This deck ties together the six folding arms of a crop-spraying drone and roofs its electronics. Measure from its centre, arms every 60° from +x.

- Six hinge blocks below take M3 screws 166, 186 and 206 mm out, 15 mm either side of the arm line. Their ears rise past the deck from 213.2 mm outward.
- M3 posts: radius 119 on the arm lines, 180 midway between.
- Six 1.5 mm walls, 186 mm out, each with two square tabs 28 mm long, centred 30 mm either side of its middle, entering 1.8 mm.
- A flat hatch on the inner posts, over a 1 mm foam ring 222.4 to 229.6 mm across. Hands need 200 mm of access.
- Four 11.9 mm connector bodies at y 145, x ±21 and ±43.

Worst load: 1.2 kN in plane from one block. Pesticide mist, 45 °C. 300 a year.

The load lies in the plane of the deck, so a flat sheet does the job. I use 2 mm phenolic laminate, drilled and routed, which needs no tool at 300 a year. Six screws share a block's 1.2 kN: 200 N each, or 33 MPa on 3 x 2 mm of hole wall.

The outline is a hexagon 388 mm across its flats, about 7 mm outside the walls. Its corners run out to 213 mm so that the outermost screws keep material round them, and stop 0.2 mm short of the hinge ears.

The opening is 222 mm across. Round it a step 230 mm wide and 0.7 mm deep holds the foam ring and squeezes it by 0.3 mm when the hatch lies flat; 1.3 mm of laminate stays under it.

The wall slots are 30.2 x 1.7 mm. A router leaves round ends, and the 28.5 mm of straight slot between them still takes a square 28 mm tab. The connectors get 12 mm holes.

The model, in CadQuery:

```python
"""Top plate."""

import math
import cadquery as cq

FOLD_R = 222
ARM_ANGLES = range(0, 360, 60)
SIDE_ANGLES = range(30, 360, 60)
CLEARANCE = {2.5: 2.8, 3: 3.3, 4: 4.3}
PLATE = 2
BODY_APOTHEM = 194
CORNER_R, CORNER_TIP, CORNER_ROOT = 213, 25, 31
WALL_APOTHEM = 186
TAB_AT = 30
TAB_SLOT = (30.2, 1.7)
OPENING_D = 222
HATCH_POST_R, RIM_POST_R = 119, 180
HATCH_SEAL_D = 230
HATCH_REBATE = 0.7
POWER_Y = 145
POWER_D = 12
BLACK_X, RED_X = (-43, 21), (-21, 43)
BLOCK_SCREWS = [(x, y) for x in (-56, -36, -16) for y in (-15, 15)]


def polar(r, angle, across=0):
    c, s = math.cos(math.radians(angle)), math.sin(math.radians(angle))
    return r * c - across * s, r * s + across * c


BLOCK_HOLES = [polar(FOLD_R + x, a, y) for a in ARM_ANGLES for x, y in BLOCK_SCREWS]
HATCH_POSTS = [polar(HATCH_POST_R, a) for a in ARM_ANGLES]
RIM_POSTS = [polar(RIM_POST_R, a) for a in SIDE_ANGLES]


def body_plate():
    """The plate's outline, with the walls' slots and the holes for blocks and posts."""
    root = (BODY_APOTHEM - CORNER_ROOT / 2) / math.cos(math.radians(30))
    corner = [(root, -CORNER_ROOT), (CORNER_R, -CORNER_TIP), (CORNER_R, CORNER_TIP), (root, CORNER_ROOT)]
    plate = (
        cq.Workplane("XY")
        .polyline([polar(r, a, across) for a in ARM_ANGLES for r, across in corner])
        .close()
        .extrude(PLATE)
    )
    # the roots lie inside CORNER_R, the tips outside it
    plate = plate.edges("|Z").filter(lambda e: e.Center().Length < CORNER_R).fillet(6)
    plate = plate.edges("|Z").filter(lambda e: e.Center().Length > CORNER_R).fillet(3)
    for a in SIDE_ANGLES:
        tabs = [polar(WALL_APOTHEM, a, across) for across in (-TAB_AT, TAB_AT)]
        plate = plate.cut(cq.Workplane("XY").pushPoints(tabs).slot2D(*TAB_SLOT, angle=a + 90).extrude(PLATE))
    return plate.cut(
        cq.Workplane("XY")
        .pushPoints(BLOCK_HOLES + HATCH_POSTS + RIM_POSTS)
        .circle(CLEARANCE[3] / 2)
        .extrude(PLATE)
    )


result = (
    body_plate()
    .cut(cq.Workplane("XY").circle(OPENING_D / 2).extrude(PLATE))
    .cut(cq.Workplane("XY", origin=(0, 0, PLATE)).circle(HATCH_SEAL_D / 2).extrude(-HATCH_REBATE))
    .cut(
        cq.Workplane("XY")
        .pushPoints([(x, POWER_Y) for x in BLACK_X + RED_X])
        .circle(POWER_D / 2)
        .extrude(PLATE)
    )
)
```
